- 20,000 a year; tooling for this part at most 25,000 dollars.
- The outside cover of a cabinet's filter fan. It lets in 93 m³/h, sheds falling dirt and holds the filter down.
- Datum: centre of the unit on the wall's outer face; x across, y up, z outward (mm).
- It seats on a flange 178 x 153, outer face at z 2. M5 bolt heads, 4 high, sit on it at x ±81, y ±52.
- Four sprung hooks, 16 wide, stand at y ±38: barb tips at x ±90.5, tops at z 8, undersides sloping 30 degrees through x ±89.5, z 6.1. Each bends 1 mm inward under about 10 N.
- The filter, 138 square, stands up to z 3 and must be pressed to z 2.
- Room: 210 x 180, 12 high.
- Goes on with 60 N at most; a screwdriver takes it off.
- Self-extinguishing.

The hooks do the bending, so the cover can be plain ABS V0, injection moulded with 2 mm walls.

Twelve slots lie between slats that slope down and outward, 6 mm apart. Seen along the pull the slats don't overlap, so the mould's halves shut between them. Their backs end at z 2 and press the filter. Ribs and four ring bosses stop on the flange.

Inside the skirt, four ramped beads bend the hooks in. Their catching ledges are undercuts. Lifters would add to the tooling, so a cutter mills a groove behind each crest and leaves about 1.55 mm of skirt at its thinnest. A cheek beside each bead stops 0.2 mm from the flange's end, which keeps 0.8 mm of bite at nominal size.

Two notches, 8.5 x 2.2 mm, in the top and bottom edges take the screwdriver.

CAD program (FreeCAD, mm):

```python
"""Grille."""

import FreeCAD as App
import Part
from FreeCAD import Vector
from math import radians, sqrt, tan

WALL, BLEND = 2, 0.5
LEAD_IN = 0.7  # chamfers on flange and skirt guide the grille on
DRAFT, STEEP_DRAFT = 1, 3
FLANGE_L = 178
BOLT_L = 162
HOOK_Y, HOOK_W = 38, 16
BARB_X = 90.5
BITE = 1
LEDGE_Z = 6.1
GRILLE_L, GRILLE_W, GRILLE_H, GRILLE_R = 186, 158, 10.5, 8
SKIRT_DRAFT, EDGE_R = 5, 1
CEILING = GRILLE_H - WALL
SLOTS, SLOT_PITCH, SLOT_W, SLOT_L = 12, 11.75, 9.5, 138.6
FIELD_W = (SLOTS - 1) * SLOT_PITCH + SLOT_W
SLOT_EDGES = [FIELD_W / 2 - k * SLOT_PITCH for k in range(SLOTS)]
SLAT_Z, SLAT_LAND, SHUT_OFF = WALL, 0.5, 6
CORNER_CUT = 24
RIB, MIDDLE_RIB_TOP, RIB_BACK = 1.5, 5.2, 0.3
BADGE_L, BADGE_W, BADGE_DEPTH, BADGE_AT = 30, 9.5, 0.3, (-61.5, 61.5)
BOSS_W, BOSS_D, BOSS_WALL = 135, 9.5, 1.2
DIMPLE_D, DIMPLE_DEPTH = 6, 0.7
PEG_PITCH, PEG_D, PEG_H = 7, 2.5, 4
NOTCH_X, NOTCH_W, NOTCH_H = 77.5, 8.5, 2.2
BEAD_W, LATCH_PLAY = 19, 0.2
BEAD_TOE, KNEE_Z = 0.25, 3  # the bead's ramp eases as the hook's force rises
CHEEK_W, CHEEK_LEAD, CHEEK_RAMP = 1.2, 1.5, 3.5  # end stops
GROOVE_L, GROOVE_D = 22, 12
GROOVE_X, GROOVE_H = BARB_X + LATCH_PLAY, CEILING - LEDGE_Z


def polygon(points):
    return Part.makePolygon([*points, points[0]])


def prism(points, direction):
    return Part.Face(polygon(points)).extrude(direction)


def grid(length, width, z):
    """The four corners of a rectangle."""
    return [Vector(x, y, z) for x in (-length / 2, length / 2) for y in (-width / 2, width / 2)]


def drafted_block(length, width, radius, height, draft, blend):
    """A block with round corners that narrows upwards, its top edge blended."""
    inset = height * tan(radians(draft))
    x, y = length / 2, width / 2
    axis_x, axis_y = x - radius, y - radius
    along = prism([Vector(-x, -axis_y, 0), Vector(x, -axis_y, 0),
                   Vector(x - inset, -axis_y, height), Vector(inset - x, -axis_y, height)], Vector(0, 2 * axis_y, 0))
    across = prism([Vector(-axis_x, -y, 0), Vector(-axis_x, y, 0),
                    Vector(-axis_x, y - inset, height), Vector(-axis_x, inset - y, height)], Vector(2 * axis_x, 0, 0))
    corners = []
    for k, (i, j) in enumerate([(1, 1), (-1, 1), (-1, -1), (1, -1)]):
        centre = Vector(i * axis_x, j * axis_y, 0)
        corner = Part.makeCone(radius, radius - inset, height, centre, Vector(0, 0, 1), 90)
        corner.rotate(centre, Vector(0, 0, 1), 90 * k)
        corners.append(corner)
    block = along.multiFuse([across, *corners]).removeSplitter()
    return block.makeFillet(blend, [e for e in block.Edges if e.CenterOfMass.z > height - 0.01])


def field_outline(grow=0):
    """The louvred field, with one corner cut off for the badge."""
    x, y = SLOT_L / 2 + grow, FIELD_W / 2 + 2 * WALL
    cut = CORNER_CUT + 2 * WALL - grow * (sqrt(2) - 1)
    return [(x, y), (cut - x, y), (-x, y - cut), (-x, -y), (x, -y)]


def shut_off(edge, z):
    """A point of the plane in a slot on which the mould's halves meet."""
    return edge - (GRILLE_H - z) * tan(radians(SHUT_OFF)), z


def face_hollows():
    """The wedge of air in front of each slat, and the badge's recess."""
    wedges = []
    for edge in SLOT_EDGES:
        profile = [(edge, GRILLE_H), (edge - SLOT_W, GRILLE_H), shut_off(edge, SLAT_Z + SLAT_LAND)]
        wedges.append(prism([Vector(-SLOT_L, y, z) for y, z in profile], Vector(2 * SLOT_L, 0, 0)))
    inset = GRILLE_H * tan(radians(DRAFT))
    field = Part.makeLoft([polygon([Vector(x, y, GRILLE_H) for x, y in field_outline()]),
                           polygon([Vector(x, y, 0) for x, y in field_outline(-inset)])], True, True)
    badge = Part.makeBox(BADGE_L, BADGE_W, BADGE_DEPTH, Vector(-BADGE_L / 2, -BADGE_W / 2, -BADGE_DEPTH))
    badge.Placement = App.Placement(Vector(*BADGE_AT, GRILLE_H), App.Rotation(Vector(0, 0, 1), 45))
    return Part.makeCompound([*Part.makeCompound(wedges).common(field).Solids, badge])


def grille_outside():
    return drafted_block(GRILLE_L, GRILLE_W, GRILLE_R, GRILLE_H, SKIRT_DRAFT, EDGE_R)


def beads():
    """Four ramps that bend the hooks in. Each has a cheek, which steers its hook and stops on the flange's end."""
    skirt_x, cheek_x, side = GRILLE_L / 2 - WALL, FLANGE_L / 2 + LATCH_PLAY, HOOK_Y - HOOK_W / 2 - LATCH_PLAY
    crest_x, toe = BARB_X - BITE, side - CHEEK_LEAD
    slope = tan(radians(DRAFT))
    spread = CEILING * slope  # the drafted sides spread towards the ceiling
    start, end = HOOK_Y - BEAD_W / 2, HOOK_Y + BEAD_W / 2

    ramp = [(skirt_x, LEAD_IN), (skirt_x, CEILING), (crest_x - GROOVE_H * slope, CEILING), (crest_x, LEDGE_Z),
            (crest_x + BITE / 2, KNEE_Z), (skirt_x - BEAD_TOE, LEAD_IN + BEAD_TOE)]
    ramp_side = [(start, 0), (end, 0), (end + spread, CEILING), (start, CEILING)]
    bead = prism([Vector(x, start, z) for x, z in ramp], Vector(0, 2 * BEAD_W, 0))
    bead = bead.common(prism([Vector(0, y, z) for y, z in ramp_side], Vector(GRILLE_L, 0, 0)))

    # the cheek's ramp ends where it meets the drafted side
    ramp_top = CHEEK_LEAD / (CHEEK_LEAD / CHEEK_RAMP - slope)
    cheek_side = [(toe - CHEEK_W, 0), (toe, 0), (side + ramp_top * slope, ramp_top),
                  (side + spread, CEILING), (toe - CHEEK_W - spread, CEILING)]
    cheek_end = [(cheek_x, 0), (skirt_x + WALL / 2, 0), (skirt_x + WALL / 2, CEILING), (cheek_x - spread, CEILING)]
    cheek = prism([Vector(0, y, z) for y, z in cheek_side], Vector(GRILLE_L, 0, 0))
    cheek = cheek.common(prism([Vector(x, 0, z) for x, z in cheek_end], Vector(0, GRILLE_W, 0)))

    bead = bead.fuse(cheek)
    pair = [bead, bead.mirror(Vector(0, 0, 0), Vector(1, 0, 0))]
    return pair + [b.mirror(Vector(0, 0, 0), Vector(0, 1, 0)) for b in pair]


def drafted_rib(length, x, y, angle):
    """A rib that thickens towards the grille's face."""
    sections = []
    for z in (SLAT_Z, GRILLE_H):
        grow = (z - SLAT_Z) * tan(radians(DRAFT))
        a, b = length / 2 + grow, RIB / 2 + grow
        sections.append(polygon([Vector(-a, -b, z), Vector(a, -b, z), Vector(a, b, z), Vector(-a, b, z)]))
    rib = Part.makeLoft(sections, True, True)
    rib.Placement = App.Placement(Vector(x, y, 0), App.Rotation(Vector(0, 0, 1), angle))
    return rib


def grille_moulding():
    land, rib_x = SLOT_PITCH - SLOT_W, SLOT_L / 2 + RIB_BACK
    rib_l = GRILLE_W - 2 * WALL

    slats = []
    for edge in SLOT_EDGES:
        front, back = edge - SLOT_PITCH, shut_off(edge, SLAT_Z)
        profile = [(edge - SLOT_W, GRILLE_H), (front, GRILLE_H), shut_off(front, GRILLE_H - SLAT_LAND),
                   (back[0] - land, SLAT_Z), back, shut_off(edge, SLAT_Z + SLAT_LAND)]
        slats.append(prism([Vector(-SLOT_L, y, z) for y, z in profile], Vector(2 * SLOT_L, 0, 0)))
    field = prism([Vector(x, y, 0) for x, y in field_outline(RIB_BACK)], Vector(0, 0, GRILLE_H))
    slats = Part.makeCompound(slats).common(field)

    grille = grille_outside()
    grille = grille.cut(drafted_block(GRILLE_L - 2 * WALL, rib_l, GRILLE_R - WALL, CEILING, STEEP_DRAFT, BLEND))
    bottom = min(grille.Faces, key=lambda f: f.CenterOfMass.z)
    grille = grille.makeChamfer(LEAD_IN, min(bottom.Wires, key=lambda w: w.Length).Edges)
    opening = prism([Vector(x, y, 0) for x, y in field_outline(-RIB_BACK)], Vector(0, 0, GRILLE_H))
    opening = opening.common(Part.makeBox(GRILLE_L, FIELD_W, GRILLE_H, Vector(-GRILLE_L / 2, -FIELD_W / 2, 0)))
    grille = grille.cut(opening)

    # ribs at the sides, in the middle and round the badge; they stop on the housing's flange
    ribs = [drafted_rib(rib_l, x, 0, 90) for x in (-rib_x, 0, rib_x)]
    ribs.append(drafted_rib((rib_l - FIELD_W) / 2, CORNER_CUT - rib_x, (FIELD_W + rib_l) / 4, 90))
    ribs.append(drafted_rib(CORNER_CUT * sqrt(2), CORNER_CUT / 2 - rib_x, (FIELD_W - CORNER_CUT) / 2, 45))
    grille = grille.multiFuse([*slats.Solids, *ribs]).removeSplitter()

    top = RIB / 2 - (MIDDLE_RIB_TOP - SLAT_Z) * tan(radians(DRAFT))
    middle_rib = prism([Vector(-RIB / 2, -rib_l / 2, SLAT_Z), Vector(RIB / 2, -rib_l / 2, SLAT_Z),
                        Vector(top, -rib_l / 2, MIDDLE_RIB_TOP), Vector(-top, -rib_l / 2, MIDDLE_RIB_TOP)],
                       Vector(0, rib_l, 0))
    grille = grille.cut(face_hollows().cut(middle_rib))

    boss_h = CEILING - SLAT_Z
    boss_inset = boss_h * tan(radians(DRAFT))
    boss_r, bore_r, peg_r = BOSS_D / 2, BOSS_D / 2 - BOSS_WALL, PEG_D / 2
    bosses = [Part.makeCone(boss_r - boss_inset, boss_r, boss_h, p) for p in grid(BOLT_L, BOSS_W, SLAT_Z)]
    bores = [Part.makeCone(bore_r, bore_r - boss_inset, boss_h, p) for p in grid(BOLT_L, BOSS_W, SLAT_Z)]
    pegs = [Part.makeCone(peg_r - PEG_H * tan(radians(STEEP_DRAFT)), peg_r, PEG_H, p)
            for p in grid(BOLT_L, PEG_PITCH, CEILING - PEG_H)]
    grille = grille.multiFuse(bosses + pegs).cut(bores).removeSplitter()
    feet = [e for e in grille.Edges
            if abs(e.CenterOfMass.z - CEILING) < 0.01 and type(e.Curve) is Part.Circle
            and min(abs(e.Curve.Radius - boss_r), abs(e.Curve.Radius - peg_r)) < 0.01]
    grille = grille.makeFillet(BLEND, feet)

    # a drill start in each boss
    grille = grille.cut([Part.makeCone(DIMPLE_D / 2, 0, DIMPLE_DEPTH, p) for p in grid(BOLT_L, BOSS_W, CEILING)])
    grille = grille.multiFuse(beads())
    # pry notches
    notches = [Part.makeBox(NOTCH_W, 3 * WALL, 2 * NOTCH_H, Vector(x - NOTCH_W / 2, y - 1.5 * WALL, -NOTCH_H))
               for x, y in ((NOTCH_X, GRILLE_W / 2), (-NOTCH_X, -GRILLE_W / 2))]
    return grille.cut(notches).removeSplitter()


# the barbs spring into these grooves
r, y = GROOVE_D / 2, GROOVE_L / 2
outline = Part.Wire([
    Part.LineSegment(Vector(r, -y, 0), Vector(r, y, 0)).toShape(),
    Part.Arc(Vector(r, y, 0), Vector(0, y + r, 0), Vector(-r, y, 0)).toShape(),
    Part.LineSegment(Vector(-r, y, 0), Vector(-r, -y, 0)).toShape(),
    Part.Arc(Vector(-r, -y, 0), Vector(0, -y - r, 0), Vector(r, -y, 0)).toShape(),
])
groove = Part.Face(outline).extrude(Vector(0, 0, GROOVE_H))
grooves = [groove.translated(p) for p in grid(2 * GROOVE_X - GROOVE_D, 2 * HOOK_Y, LEDGE_Z)]

result = grille_moulding().cut(grooves).removeSplitter()
Part.show(result)
```
